Four AA cells lie side by side at 15 mm pitch, alternately reversed, in a plastic bay. This part joins the plus of one cell to the minus of the next.

It slides down from the open side into a slot in the end wall, 28 mm wide between two stems and 0.4 mm thick at the bottom. Plastic rails, 1.2 mm thick, overlap its edges on the cell side. From the slot's floor, the cell axes are 7.4 mm up and the closed door is 14.8 mm up. A coil spring, 4.5 mm inside, has to be soldered on centrally for the minus end. The plus end touches the part directly.

Current is 0.22 A, and the part has to stay in place while cells are changed. Air may be damp. Three per product makes 60,000 a year.

Brass C260 strip, 0.4 mm thick, fills the slot, carries 0.22 A easily and solders well; nickel keeps the contact faces clean in damp air. At 60,000 a year it comes off a progressive die that pierces, embosses and blanks it.

The plate is 27.6 mm wide, an easy slide between the stems. Near the bottom a barb on each side widens it to 28.4 mm, so each bites 0.2 mm into the plastic and holds without a screw. The plate is 14.6 mm high and ends 0.2 mm below the door.

Two dimples stand 1.2 mm proud at the 15 mm pitch, level with the front of the rails. One meets the plus end. The other centres the spring: its base is 4.4 mm across, inside the 4.5 mm coil. Using the same dimple twice means the part fits either way round along the row. A 1.5 mm hole lies midway between them.

The part in OpenSCAD (millimetres):

```openscad
/* Bridge contact. The origin is on the back face, midway between the two cell axes; y points down, to the slot's floor at y = 7.4, and z toward the cells. */

$fn = 96;

CELL_PITCH = 15;
CELL_Z = 0.4;
BAY_FLOOR = 7.8;
CONTACT_T = 0.4;
CONTACT_H = 14.6;
DIMPLE_D = 2;
DIMPLE_H = 1.2;
STEM_W = 2;
BARB = 0.4;
BARB_BITE = 0.2;
CONTACT_HOLE = 1.5;

cells = 2;
hole_y = 0;
eps = 0.01;

// Corners [x, y, radius] of the plate, counterclockwise: a barb each side.
function contact_outline() =
    let (
        half = (cells * CELL_PITCH - STEM_W) / 2 + BARB_BITE,
        foot = BAY_FLOOR - CELL_Z,
        side = [
            [half - BARB, foot - CONTACT_H, 1],
            [half - BARB, foot - 4, 0],
            [half, foot - 3.7, 0],
            [half, foot - 2, 0],
            [half - 0.6, foot, 0.3]
        ]
    )
    concat(side, [for (i = [len(side) - 1:-1:0]) [-side[i].x, side[i].y, side[i][2]]]);

function xy(corner) = [corner.x, corner.y];
function unit(v) = v / norm(v);

// Points of an outer corner at q, between its neighbours p and n, rounded to radius r.
function round_corner(p, q, n, r) =
    r == 0 ? [q] :
    let (
        u = unit(p - q),
        v = unit(n - q),
        inward = unit(u + v),
        half_angle = acos(u * v) / 2,
        centre = q + inward * r / sin(half_angle),
        middle = atan2(-inward.y, -inward.x),
        sweep = 180 - 2 * half_angle,
        steps = ceil($fn * sweep / 360)
    )
    [for (i = [0:steps])
        let (a = middle + sweep * (i / steps - 0.5))
        centre + r * [cos(a), sin(a)]];

module plate() {
    corners = contact_outline();
    count = len(corners);
    linear_extrude(CONTACT_T)
        difference() {
            polygon([
                for (i = [0:count - 1])
                    each round_corner(
                        xy(corners[(i + count - 1) % count]),
                        xy(corners[i]),
                        xy(corners[(i + 1) % count]),
                        corners[i][2]
                    )
            ]);
            translate([0, hole_y])
                circle(d = CONTACT_HOLE);
        }
}

// a dimple meets a cell's plus, or centres a spring
module dimples() {
    for (i = [0:cells - 1])
        translate([(i - (cells - 1) / 2) * CELL_PITCH, 0, -eps])
            cylinder(h = DIMPLE_H + eps, r1 = DIMPLE_D / 2 + DIMPLE_H + eps, r2 = DIMPLE_D / 2);
}

module contact() {
    difference() {
        union() {
            plate();
            translate([0, 0, CONTACT_T])
                dimples();
        }
        dimples();
    }
}

contact();
```
